Draw latches close the hood of an isolation pod onto its tub. This part is fixed to the tub and carries the latch's lever. Measure out and down from the line where the tub's wall meets its rim.

- The wall is 4 mm ABS and leans inward by 9° on its way down. Any hole through it must be sealable from inside.
- The lever turns on a 5 mm pin along the rim, 22 out and 44 down. Its fork is 22.6 mm wide inside.
- Shut, the lever's back lies 8 mm out, between 62 and 70 down. Open at 90°, the fork's web, 6.3 mm from the pin's axis, needs a stop.
- The hook beside the lever swings no nearer than 13 mm out.
- The hook pulls the pin upward with 100 N.
- Room on the wall: 120 mm along the rim, from 25 to 95 down. Each pod takes twelve of this part, and two of them sit on its foot end, above a recess for the blower. Its edge is rounded, and the wall there is flat only down to 71.
- Sixty a year, wiped daily.

The latch works square to the rim, but the wall leans. So the base is a wedge: its back follows the 9° and its front stands upright, 8 mm out, where the shut lever rests. A lug 22 mm wide fills the fork. Its face stands 6.3 mm beyond the pin's axis and stops the open lever.

Such a shape, sixty times a year, is printed in PA12, tumbled and lacquered for wiping. The pad spreads from 76 × 37 mm in front to 94 × 41 on the wall, so its top and sides are bevels that a cloth can follow and the thin ABS is loaded over a wide area.

The pull acts about 29 mm off the wall and peels the lower end away. Two screws from inside therefore sit low, 62 mm down and about 32 from the upper edge: 100 × 29 / 32 / 2 = 45 N each. They cut their own thread in 3.3 mm blind holes, so the front has no screw heads.

The foot end sets the pad's lower edge. With a 9 mm bevel there too, as at the sides, the back would reach 80 mm down, 9 past the flat wall, and its lower edge would stand up to 2 mm off the tub and leave a gap that no cloth can clean. So the pad ends level at 71 down, and one shape serves all twelve places. The lever's rest ends 1 mm above that edge, and the screw holes keep 5 mm of plastic under them. The level underside meets the wall at 99°, open enough for a cloth.

The part in FreeCAD (millimetres):

```python
"""Latch base."""

from math import radians, tan

import FreeCAD as App
import Part
from FreeCAD import Vector

SIDES = (-1, 1)
X = Vector(1, 0, 0)
Z = Vector(0, 0, 1)
PILOT = 3.3
TUB_LEAN = {"nose": 20, "cheek": 17, "side": 9, "taper": 9, "foot": 9}
LATCH_W = 70
LATCH_LUG_W = 22
LATCH_PAD = 8
LATCH_FACE = 28
LEVER_PIVOT = (22, -44)
LATCH_PIN = 5
LATCH_GAP = 0.3
LATCH_SCREWS = (22, 62)


def rounded_rectangle(length, width, r, place):
    """A centred wire with rounded corners, in the xy plane of that place."""
    x, y = length / 2 - r, width / 2 - r
    arcs = [
        Part.makeCircle(r, Vector(x, y, 0), Z, 0, 90),
        Part.makeCircle(r, Vector(-x, y, 0), Z, 90, 180),
        Part.makeCircle(r, Vector(-x, -y, 0), Z, 180, 270),
        Part.makeCircle(r, Vector(x, -y, 0), Z, 270, 360),
    ]
    edges = []
    for arc, following in zip(arcs, arcs[1:] + arcs[:1]):
        edges += [arc, Part.makeLine(arc.Vertexes[-1].Point, following.Vertexes[0].Point)]
    wire = Part.Wire(edges)
    wire.Placement = place
    return wire


LEVER_EYE = LATCH_FACE - LEVER_PIVOT[0]


def under_latch(name, across, down):
    """A place on the outside of that wall."""
    lean = tan(radians(TUB_LEAN[name]))
    return App.Placement(Vector(across, -down, -down * lean), App.Rotation(X, TUB_LEAN[name]))


def latch_screws(name):
    return [under_latch(name, s * LATCH_SCREWS[0], LATCH_SCREWS[1]) for s in SIDES]


def round_front(shape, y, z, r):
    """Rounds the edge along x at that y and z."""
    edges = [
        e for e in shape.Edges
        if abs(e.CenterOfMass.x) < 1e-4 and abs(e.CenterOfMass.y - y) < 1e-4 and abs(e.CenterOfMass.z - z) < 1e-4
    ]
    return shape.makeFillet(r, edges)


name = "side"

front, low, high = LATCH_FACE + LATCH_GAP, LEVER_PIVOT[1] - LEVER_EYE, LEVER_PIVOT[1] + 7.5

# Back and front both end 71 down, as does the flat wall on the tub's foot end
back_wire = rounded_rectangle(LATCH_W + 24, 41, 10, under_latch(name, 0, 50.7))
front_wire = rounded_rectangle(LATCH_W + 6, 37, 5, App.Placement(Vector(0, -52.5, LATCH_PAD), App.Rotation()))
base = Part.makeLoft([back_wire, front_wire], True, True)

lug = Part.makeBox(LATCH_LUG_W, high - low, front - LATCH_PAD, Vector(-LATCH_LUG_W / 2, low, LATCH_PAD))
lug = round_front(lug, low, front, 7)
lug = round_front(lug, high, front, 3)
base = base.fuse(lug).removeSplitter()

pin = Part.makeCylinder(
    (LATCH_PIN + LATCH_GAP) / 2, LATCH_LUG_W, Vector(-LATCH_LUG_W / 2, LEVER_PIVOT[1], LEVER_PIVOT[0]), X
)
base = base.cut(pin)

for place in latch_screws(name):
    pilot = Part.makeCylinder(PILOT / 2, 14)
    pilot.Placement = place
    base = base.cut(pilot)

result = base
Part.show(result)
```
